The lower bearing of a hand-turned butterfly valve, 20 a year. It sits at the bottom of a vacuum duct, in an aluminium block.

Zero is the floor of its blind seat, z up.
- Seat: 12 mm H7, but 11.8 mm over the lowest 0.6 mm, where the reamer doesn't reach. The bush is put in from above, down a long bore, and must stay put by itself.
- Stem: stainless, with a 7.95 mm journal that ends at z = 1 mm. The stem's shoulder, 11 mm across, must rest on the bush at z = 8 mm. About 0.05 mm of play is wanted on the journal. A flat on the disc's side, 3.5 mm from the stem's axis, runs down through shoulder and journal and vents the blind seat.

The stem turns through 90° a few times for each wafer. With the chamber vented, air pushes on the valve's disc with 315 N, 39.5 mm above the bush's middle. The stem's other bearing is 102 mm above this one. Air pressure also presses the stem down with 11 N.

It works at 1e-3 Pa and is baked at up to 80 °C. Oil is not allowed.

Without oil, a stainless stem could gall in stainless steel or bare aluminium. PEEK runs dry against steel, gives off little gas and stands the 80 °C bake. At 20 a year the bush is turned and reamed from rod.

The bush carries 315 x 62.5/102 = 193 N. Over 8 mm of journal and about 6 mm of useful length that is 4 MPa, light work for PEEK at hand speed.

- **Outside:** 12.06 mm, so it grips the 12 mm seat by 0.06 mm and needs no other fixing.
- **Bore:** pressing in closes it by about 0.05 mm. It is made 8.05 mm to end at 8.00, which gives the 7.95 mm journal its play.
- **Length:** 8 mm, from the seat's floor to the stem's shoulder, so the upper face is also the thrust bearing.
- **Lower end:** tapered over 1 mm to 11.26 mm. It finds the seat by itself at the bottom of the long bore. At z = 0.6 mm it is 11.74 mm wide, so it clears the seat's 11.8 mm end and the bush reaches the floor.

CAD program (build123d, mm):

```python
"""Pivot bush."""

from build123d import *

EDGE = 0.3
STEM_PIVOT_D = 8
BUSH_L = 8
PIVOT_BUSH_D = 12
BUSH_PRESS = 0.06
BUSH_CLOSE = 0.05  # by so much a bush's bore closes when it is pressed in


def section(*corners):
    """Half section of a round piece, from its corners as (diameter, z)."""
    with BuildSketch(Plane.XZ) as half:
        with BuildLine():
            Polyline(*[(d / 2, z) for d, z in corners], close=True)
        make_face()
    return half.sketch


def rims(piece, diameter):
    """The round edges of that diameter, from the lowest up."""
    return piece.edges().filter_by(GeomType.CIRCLE).filter_by(lambda e: abs(2 * e.radius - diameter) < 0.001).sort_by(Axis.Z)


seat = PIVOT_BUSH_D
bore = STEM_PIVOT_D + BUSH_CLOSE

outside = seat + BUSH_PRESS
with BuildPart() as bush:
    revolve(section((bore, 0), (outside - 0.8, 0), (outside, 1), (outside, BUSH_L), (bore, BUSH_L)), Axis.Z)
    chamfer(rims(bush, bore), EDGE)

result = bush.part
```
